An indoor plasma cleaner's cabinet of 340 kg needs a corner upright, four to a cabinet and 240 a year. It stands on a 10 mm steel castor plate, and the roof lies 1383.5 mm above its foot. Side rails and cross rails, all 40 mm steel tube, end against it with their centres 20 and 1363.5 mm above the foot; another side rail meets it at 652 mm, and a lintel at 580 mm in front or 1160 mm at the rear. In plan, measured from the cabinet's outer corner, the steel skin's inner face is at 1.5 mm from the front, the side rail starts at 41.5 mm and is centred 45 mm from the side, and the cross rail starts at 65 mm. The castor stands 35 mm sideways and 43.5 mm in depth from the side rail's and cross rail's centrelines, and on an uneven floor two castors may carry everything.

The post has to give every rail a flat face to be welded to, and carry a castor that stands off its axis.

I use S235 square tube, 40 x 40 x 3 mm, sawn to 1383.5 mm. At 40 mm it fills the depth between skin and side rail, and it is as wide as the rails, so their welds can run along full edges. Mild steel welds readily to rails, castor plate and skin, and is powder coated with the finished frame.

On two castors, each post takes 340 x 9.81 / 2 = 1.67 kN. If the rails gave no help, the offsets of 35 and 43.5 mm would bend the foot with 131 N m in all; over a section modulus of 4.8 cm³ that is 27 MPa, plus 4 MPa of plain compression. S235 yields at 235 MPa, so strength leaves ample margin.

One 6 mm hole goes through the wall that faces into the cabinet's depth, 392 mm above the foot.

CAD program (CadQuery, mm):

```python
"""Post, lying along x about its middle: its foot is at x = +691.75, and +y faces into the cabinet's depth."""

import cadquery as cq

HEIGHT = 1475
SKIRT_Z = 90
SHEET = 1.5  # thickness of skin and roof
EAVES_Z = HEIGHT - SHEET
TUBE, TUBE_WALL, TUBE_R = 40, 3, 4.5
POST_VENT_D, POST_VENT = 6, (300, TUBE / 2, 0)  # lets the air out in welding
POST_L = EAVES_Z - SKIRT_Z


def tube(length, w=TUBE):
    """Hollow section along x, about its middle."""
    outer = cq.Workplane().box(length, w, TUBE).edges("|X").fillet(TUBE_R)
    bore = (
        cq.Workplane()
        .box(length, w - 2 * TUBE_WALL, TUBE - 2 * TUBE_WALL)
        .edges("|X")
        .fillet(TUBE_R - TUBE_WALL)
    )
    return outer.cut(bore)


vent = cq.Workplane("XZ", origin=POST_VENT).circle(POST_VENT_D / 2).extrude(TUBE_WALL)
post = tube(POST_L).cut(vent)

result = post
```
